Design the inner housing of a wheelchair's right armrest. A steel core takes the rider's weight, so the housing takes only knocks and rain.

Datum: the arm's pivot, on the armrest's inner face. Places are forward, up.

- **Core:** 8 mm plate, starting 22 mm outboard. Screws pass through it at (426, 179), (290, 157), (247, 152), (72, 118) and (33, 76), and bite into an outer lid that meets the housing 47 mm outboard. An M4 thread in its lower edge is at (58, 21).
- **Hub:** 52 mm diameter, entering from inboard.
- **Joystick rod:** 16 mm diameter, leaving the front tip 163 mm up and 26 mm outboard.
- **Mode switch:** at (356, 156), a snap-in rocker for a 2.5 mm panel with a 19.2 x 22 mm cut-out. It stands 7.5 mm proud, and the rider's thigh mustn't press it.
- **Lead:** 8 mm, leaving at the root.

600 a year, with tooling spread over five years.

The switch needs a 2.5 mm panel, so 2.5 mm becomes the wall throughout, which also suits moulding. ABS takes knocks and comes out in its final colour. Over five years 3,000 pieces share the tool, and it forms nearly every detail in one shot.

The switch sits in a recess 9 mm deep, so its rocker stays 1.5 mm below the face that the thigh touches. Five bosses reach 22 mm to the core, with wells that sink the screw heads. A collar runs 12 mm inboard round the hub and hides the joint.

Where the lid closes, the shell has two open notches: 17 mm wide for the rod and 11 mm for the lead. Both parts can thus be laid in from the side. The side walls lean 1 mm over their 47 mm depth, for release.

Holes across the mould's pull are drilled afterwards in a jig: six 4 mm vents underneath and the root screw's hole. A 4.5 mm hole in the recess is a further vent.

The model, in CadQuery:

```python
"""Right arm shell. The origin is the arm's pivot on the inner face; x points rearward, y up and z inboard. It is built with z outboard, and mirrored at the end."""

import math
import cadquery as cq

M4_CLEAR = 4.5
ARM_SEAM = 47
ARM_WALL = 2.5
ARM = [(-13.5, -53.5, 36), (53.5, -13.5, 36), (-52, 150, 75), (-480, 202, 14), (-472, 146, 34), (-106, 99, 48)]
ARM_RECESS = [(-408, 183, 8), (-408, 100, 8), (-170, 80, 8), (-170, 154, 8)]
ARM_SCREWS = [(-426, 179), (-290, 157), (-247, 152), (-72, 118), (-33, 76)]
ARM_VENTS = range(-420, -170, 46)
ARM_SWITCH = (-356, 156)
RECESS_DEPTH = 9
ARM_CLIP = (-58, 21)
ARM_DRAIN = (-204, 138)
CORE_Z = 22
CORE_T = 8
ARM_HUB_D = 52
ROD_Z = 163


def polar(length, angle):
    return length * math.cos(math.radians(angle)), length * math.sin(math.radians(angle))


def heading(a, b):
    return math.degrees(math.atan2(b[1] - a[1], b[0] - a[0]))


def rounded(outline, points):
    """A closed outline through corners (x, y, radius), drawn on a workplane."""
    for i, (a, b, c) in enumerate(zip(points[-1:] + points[:-1], points, points[1:] + points[:1])):
        at, radius = cq.Vector(b[:2]), b[2] if len(b) > 2 else 0
        u, v = (cq.Vector(a[:2]) - at).normalized(), (cq.Vector(c[:2]) - at).normalized()
        half = math.acos(u.dot(v)) / 2
        run = radius / math.tan(half)
        start = at + u * run
        outline = outline.lineTo(start.x, start.y) if i else outline.moveTo(start.x, start.y)
        if radius:
            middle = at + (u + v).normalized() * (radius / math.sin(half) - radius)
            end = at + v * run
            outline = outline.threePointArc((middle.x, middle.y), (end.x, end.y))
    return outline.close()


def inset(points, by):
    """The same anticlockwise outline, further in."""
    out = []
    for a, b, c in zip(points[-1:] + points[:-1], points, points[1:] + points[:1]):
        u, v = (cq.Vector(b[:2]) - cq.Vector(a[:2])).normalized(), (cq.Vector(c[:2]) - cq.Vector(b[:2])).normalized()
        at = cq.Vector(b[:2]) + cq.Vector(-u.y - v.y, u.x + v.x, 0) * (by / (1 + u.dot(v)))
        out.append((at.x, at.y, b[2] and max(b[2] - math.copysign(1, u.cross(v).z) * by, 1)))
    return out


def drafted(points, z0, z1, first, last, edge=0):
    """A prism from z0 up to z1 whose outline is set in by first and last; edge rounds it at z0."""
    taper = math.degrees(math.atan((last - first) / (z1 - z0)))
    body = rounded(cq.Workplane("XY", origin=(0, 0, z0)), inset(points, first)).extrude(z1 - z0, taper=taper)
    return body.faces("<Z").edges().fillet(edge) if edge else body


def cone(bottom, top, height, at):
    return cq.Workplane(obj=cq.Solid.makeCone(bottom, top, height, cq.Vector(*at)))


def tray_body(wall):
    """The inner shell of an armrest, or with a wall the room in it."""
    return (
        drafted(ARM, wall, ARM_SEAM + wall, 1 + wall, wall, 5 - wall)
        .cut(drafted(inset(ARM_RECESS, -wall), -1, RECESS_DEPTH + wall, -1, 3))
        .union(cone(ARM_HUB_D / 2 + 2.8 - wall, ARM_HUB_D / 2 + 3.4 - wall, 14 + 2 * wall, (0, 0, -12 - wall)))
    )


def tray_notches():
    """Ways out for the lead at the root and for the joystick's rod at the tip."""
    root = cq.Plane((*polar(30, -75), 0), (*polar(1, 15), 0), (*polar(1, -75), 0))
    lead = rounded(cq.Workplane(root), [(-5.5, 35, 5), (5.5, 35, 5), (7.2, 55), (-7.2, 55)]).extrude(20)
    rod = rounded(
        cq.Workplane("YZ", origin=(-490, 0, 0)),
        [(ROD_Z - 8.5, 17, 8), (ROD_Z + 8.5, 17, 8), (ROD_Z + 11.5, 55), (ROD_Z - 11.5, 55)],
    ).extrude(35)
    return [lead, rod]


def tray_drillings():
    """Place, direction and diameter: vents along the underside and in the recess, and the root screw."""
    (x0, y0, _), (x1, y1, _) = ARM[4:6]
    vents = [((x, y0 + (y1 - y0) * (x - x0) / (x1 - x0), 38), (*polar(1, heading(ARM[4], ARM[5]) + 90), 0), 4) for x in ARM_VENTS]
    clip = ((*ARM_CLIP, CORE_Z + CORE_T / 2), (*polar(1, heading(ARM[5], ARM[0]) + 90), 0), M4_CLEAR)
    return [*vents, clip, ((*ARM_DRAIN, RECESS_DEPTH), (0, 0, 1), 4.5)]


def moulded_tray():
    tray = tray_body(0).cut(tray_body(ARM_WALL))

    # screw bosses
    room = tray_body(1)
    for at in ARM_SCREWS:
        tray = tray.union(cone(6.6, 6.1, CORE_Z, (*at, 0)).intersect(room))

    # screw wells
    for at in ARM_SCREWS:
        tray = tray.cut(cone(4.1, 3.7, CORE_Z - ARM_WALL + 1, (*at, -1)))
        tray = tray.cut(cq.Workplane("XY", origin=(*at, -1)).circle(2).extrude(CORE_Z + 1))

    # switch
    tray = tray.cut(
        cq.Workplane("XY", origin=(*ARM_SWITCH, RECESS_DEPTH - 1)).box(19.2, 22, ARM_WALL + 1, centered=(True, True, False))
    )

    for notch in tray_notches():
        tray = tray.cut(notch)
    return tray


def arm_tray():
    tray = moulded_tray()
    for at, along, d in tray_drillings():
        tray = tray.cut(cq.Workplane(cq.Plane(at, normal=along)).workplane(offset=-7).circle(d / 2).extrude(14))
    return tray


result = arm_tray().mirror("XY")
```
